- A free roller that runs along the crown of sewers from 450 mm bore and steadies a crawler below.
- Datum: the middle of its axle.
- It turns on two 6800 bearings (10 x 19 x 5 mm), their outer faces 45 mm each side of datum. Between them the axle is 13 mm thick. The inner rings can slide 0.3 mm either way on it.
- The arms' inner faces are 48 mm each side. Their ends reach up to 18 mm from the axle's line toward the crown, and must not touch it.
- Load from above: about 70 N in a 450 mm pipe and 260 N in a 500 mm one, where the arm stands steeper; then the arm gives way.
- Concrete, grit and water, from -10 to 60 C in the van.
- 60 a year.

A crown is hollow seen from below. Across 90 mm of a 450 mm pipe it rises 45² / (2 x 225) = 4.5 mm, so only the roller's ends can touch. The middle is therefore cut down to a 28 mm waist, which saves weight and leaves 6.5 mm of wall round the 15 mm bore.

The rims are 76 mm across, so they touch well before the arms. Coves of 22 mm radius lead from waist to rims, without a corner where grit would pack or a crack start.

Acetal takes up little water and slides quietly over concrete. It is turned from bar, the waist with a full radius tool. The bearing seats are 18.92 mm, a firm press in so soft a material.

Acetal grows about 0.11 mm per metre and degree. Over 80 mm and 35 degrees that is 0.3 mm, which the sliding inner rings take up.

The part in CadQuery (millimetres):

```python
"""Spool."""

import cadquery as cq

LEAD = 0.5  # lead-in chamfer of seats and spigots
TIGHT = 0.02  # a bearing seat in metal (N7) is so much under size; the seats here, in acetal, are four times that
SPOOL_X, SPOOL_R, SPOOL_RIM, WAIST, COVE_R = 45, 38, 4, 14, 22
SPOOL_BEARING = (10, 19, 5, 12.9)  # 6800
RIM_FILLET = 1.5


def make_spool():
    cheek, seat_r, seat_x = SPOOL_X - SPOOL_RIM, SPOOL_BEARING[1] / 2 - 2 * TIGHT, SPOOL_X - SPOOL_BEARING[2]
    return (
        cq.Workplane("XZ")
        .moveTo(7.5, seat_x)
        .lineTo(seat_r, seat_x)
        .lineTo(seat_r, SPOOL_X - LEAD)
        .lineTo(seat_r + LEAD, SPOOL_X)
        .lineTo(SPOOL_R - RIM_FILLET, SPOOL_X)
        .tangentArcPoint((SPOOL_R, SPOOL_X - RIM_FILLET), relative=False)
        .lineTo(SPOOL_R, cheek)
        .lineTo(WAIST + COVE_R, cheek)
        .tangentArcPoint((WAIST, cheek - COVE_R), relative=False)
        .lineTo(WAIST, COVE_R - cheek)
        .tangentArcPoint((WAIST + COVE_R, -cheek), relative=False)
        .lineTo(SPOOL_R, -cheek)
        .lineTo(SPOOL_R, RIM_FILLET - SPOOL_X)
        .tangentArcPoint((SPOOL_R - RIM_FILLET, -SPOOL_X), relative=False)
        .lineTo(seat_r + LEAD, -SPOOL_X)
        .lineTo(seat_r, LEAD - SPOOL_X)
        .lineTo(seat_r, -seat_x)
        .lineTo(7.5, -seat_x)
        .close()
        .revolve(360, (0, 0, 0), (0, 1, 0))
    )


result = make_spool()
```
